- 2,000 a year, for the foot of a through-hip leg prosthesis. The part joins the foot to the shin.
- Datum: the flat top of the foot's keel, on the ankle's axis.
- Below: two M6 x 20 bolts come up through 14 mm of keel and spring, 17 mm to each side of the axis.
- Above: a receiver with a spherical cup of 24 mm radius, whose rim is 32 mm across and lies 16.9 mm above the datum. Its four M8 set screws press on faces undercut by 14 degrees, on a pyramid 17 mm across at the top and 12 mm at the neck.
- Room: the ankle opening of a foam shell, 50 mm wide.
- Load: a 100 kg wearer at toe-off, about 130 N m fore and aft.
- Sweat, and rain in the shoe.

Everything but the pyramid's faces is round, so I turn the part from bar and mill four faces. Stainless 420 can be hardened enough for set screws to press on it again and again, and needs no plating against sweat.

The base is 46 mm across, to put the tilting edge as far from the bolts as the shell allows. At toe-off the bolts hold 130,000 / 23 = 5.7 kN, or 2.8 kN each. Both threads are blind, 7.5 mm deep, and the bolts reach 6 mm into them.

The receiver's height leaves 12 mm between keel and shoulder, too little for a stem, so the pyramid stands straight on the block. A 22 mm bore from below takes out weight and leaves 3 mm of wall beside each thread. The pyramid's neck has a 2.2 mm root radius, since a sharp corner there would start a crack.

The part in build123d (millimetres):

```python
"""Foot block."""

from collections import namedtuple
from functools import cache
from math import acos, cos, radians, sin, sqrt, tan
from build123d import *

Y = Vector(0, 1, 0)
Z = Vector(0, 0, 1)
Bore = namedtuple("Bore", "at along d depth how through sink pitch", defaults=("drill", False, 0, 0))
COARSE = {3: 0.5, 4: 0.7, 5: 0.8, 6: 1, 8: 1.25, 10: 1.5, 12: 1.75, 16: 2}
TAP_RUNOUT, DRILL_POINT = 2, 118  # pitches drilled beyond a blind thread; degrees
REAM_STOCK, REAM_RUNOUT, BORED_FROM = 0.2, 0.55, 8  # on diameter; drilled beyond a blind seat; larger blind seats are bored
SIDES = (1, -1)
DOME_R, DOME_CENTRE, DOME_TOP, DOME_RIM = 24, -13, 8, 19
PYRAMID_TOP = 18
PYRAMID_NECK = 12
PYRAMID_ANGLE = 14
PYRAMID_ROOT = 2.2
PYRAMID_CORNER = 10.2


def dome(r):
    """Height of the dome at a radius."""
    return DOME_CENTRE + sqrt(DOME_R**2 - r**2)


PYRAMID_R = sqrt(DOME_R**2 - (DOME_TOP - DOME_CENTRE) ** 2)
PYRAMID_HEAD = [(PYRAMID_R, DOME_TOP, DOME_R), (PYRAMID_CORNER, DOME_TOP), (PYRAMID_CORNER, PYRAMID_TOP - 0.7), (PYRAMID_CORNER - 0.7, PYRAMID_TOP), (0, PYRAMID_TOP)]
BOLT_X = 17
BASE_R = 23
BASE_H = 6
RISER_R = 13.5
RISER_ROOT = 5.5
RISER_BORE = 22
RISER_ROOF = 7
ADAPTER_H = {"A": 50, "B": 59, "C": 59, "D": 12}
RISER_BRIM = 1.5  # round the dome, in the mouth of the shell


def foot_adapter(height):
    """Flange, hollow stem and pyramid in one piece; the lowest has no stem."""
    roof, rim = height - RISER_ROOF, height - 1
    stem = [(BASE_R, BASE_H), (DOME_RIM, BASE_H), (RISER_R, BASE_H + RISER_ROOT, -RISER_ROOT), (RISER_R, rim - RISER_ROOT), (DOME_RIM, rim, -RISER_ROOT),
            (BASE_R, rim), (BASE_R, rim + RISER_BRIM)]
    block = [(BASE_R, rim), (BASE_R - 1, height), (DOME_RIM, height)]
    return [(0, roof + RISER_BORE / 2 / tan(radians(DRILL_POINT / 2))), (RISER_BORE / 2, roof), (RISER_BORE / 2, 0), (BASE_R, 0), *(stem if height > ADAPTER_H["D"] else block),
            (DOME_RIM, height + dome(DOME_RIM)), *((r, z + height, *arc) for r, z, *arc in PYRAMID_HEAD)]


def foot_adapter_holes(height):
    through = height > ADAPTER_H["D"]
    return [Bore((s * BOLT_X, 0, 0), Z, 6, BASE_H + (RISER_ROOT - 1 if through else 1.5), "tap", through) for s in SIDES]


def across(turn=0):
    """The upright plane that faces forward, turned about Z: its x runs across, its y upward."""
    return Plane(origin=(0, 0, 0), x_dir=(cos(radians(turn)), sin(radians(turn)), 0), z_dir=(sin(radians(turn)), -cos(radians(turn)), 0))


def rounded(corners):
    """A polygon through corners (x, y, radius)."""
    edges, ends = [], []
    for before, (x, y, r), after in zip(corners[-1:] + corners, corners, corners[1:] + corners[:1]):
        p = Vector(x, y)
        a, b = (Vector(*before[:2]) - p).normalized(), (Vector(*after[:2]) - p).normalized()
        half = acos(a.dot(b)) / 2
        ends.append((p + a * (r / tan(half)), p + b * (r / tan(half))))
        if r:
            edges.append(Edge.make_three_point_arc(ends[-1][0], p + (a + b).normalized() * (r / sin(half) - r), ends[-1][1]))
    edges += [Edge.make_line(a[1], b[0]) for a, b in zip(ends, ends[1:] + ends[:1]) if (a[1] - b[0]).length > 1e-6]
    return Face(Wire(edges))


def half_section(profile):
    points = [Vector(r, 0, z) for r, z, *_ in profile]
    edges = []
    for a, b, (_, _, *arc) in zip(points[-1:] + points, points, profile):
        if arc:
            rise = abs(arc[0]) - sqrt(arc[0] ** 2 - (b - a).length ** 2 / 4)
            edges.append(Edge.make_three_point_arc(a, (a + b) / 2 + Y.cross(b - a).normalized() * rise * (1 if arc[0] > 0 else -1), b))
        elif (b - a).length > 1e-6:
            edges.append(Edge.make_line(a, b))
    return Face(Wire(edges))


def aim(at, along=Z):
    return Location(Plane(origin=at, z_dir=along))


def pad(sketch, plane, start, end, mode=Mode.ADD):
    """Extrudes a sketch on the plane from start to end along its normal."""
    extrude(plane.offset(start).from_local_coords(sketch), amount=end - start, dir=plane.z_dir, mode=mode)


def pocket(sketch, plane, start, end):
    pad(sketch, plane, start, end, Mode.SUBTRACT)


def turn(profile, place=Location(), mode=Mode.ADD):
    revolve(half_section(profile).moved(place), Axis.Z.located(place), mode=mode)


def drill(holes):
    for hole in holes:
        r, mouth = hole.d / 2, max(hole.sink, hole.d) / 2
        profile = [(0, 0), (mouth, 0), (r, mouth - r), (r, hole.depth), (0, hole.depth)]
        if hole.how == "lead":
            profile[1:3] = [(r + hole.depth * tan(radians(30)), 0)]
        elif hole.how == "tap" and not hole.through:
            pitch = hole.pitch or COARSE[hole.d]
            core, floor = r - pitch / 2, hole.depth + TAP_RUNOUT * pitch
            profile[-1:] = [(core, hole.depth), (core, floor), (0, floor + (0 if hole.pitch else core / tan(radians(DRILL_POINT / 2))))]
        elif hole.how == "ream" and not hole.through and hole.d < BORED_FROM:
            core, floor = r - REAM_STOCK / 2, hole.depth + REAM_RUNOUT
            profile[-1:] = [(core, hole.depth), (core, floor), (0, floor + core / tan(radians(DRILL_POINT / 2)))]
        elif hole.how == "drill" and not hole.through:
            profile[-1] = (0, hole.depth + r / tan(radians(DRILL_POINT / 2)))
        turn(profile, aim(hole.at, hole.along), Mode.SUBTRACT)


@cache
def make_foot_adapter(leg):
    with BuildPart() as adapter:
        turn(foot_adapter(ADAPTER_H[leg]))
        pyramid_faces(ADAPTER_H[leg])
        drill(foot_adapter_holes(ADAPTER_H[leg]))
    return adapter.part


def pyramid_faces(shoulder):
    """Cuts the four undercut faces of a pyramid."""
    foot, height = shoulder + DOME_TOP, PYRAMID_TOP - DOME_TOP + 1
    flank = rounded([(PYRAMID_NECK / 2, foot, PYRAMID_ROOT), (20, foot, 0), (20, foot + height, 0), (PYRAMID_NECK / 2 + height * tan(radians(PYRAMID_ANGLE)), foot + height, 0)])
    for angle in (0, 90, 180, 270):
        pocket(flank, across(angle), -20, 20)


result = make_foot_adapter('D')
```
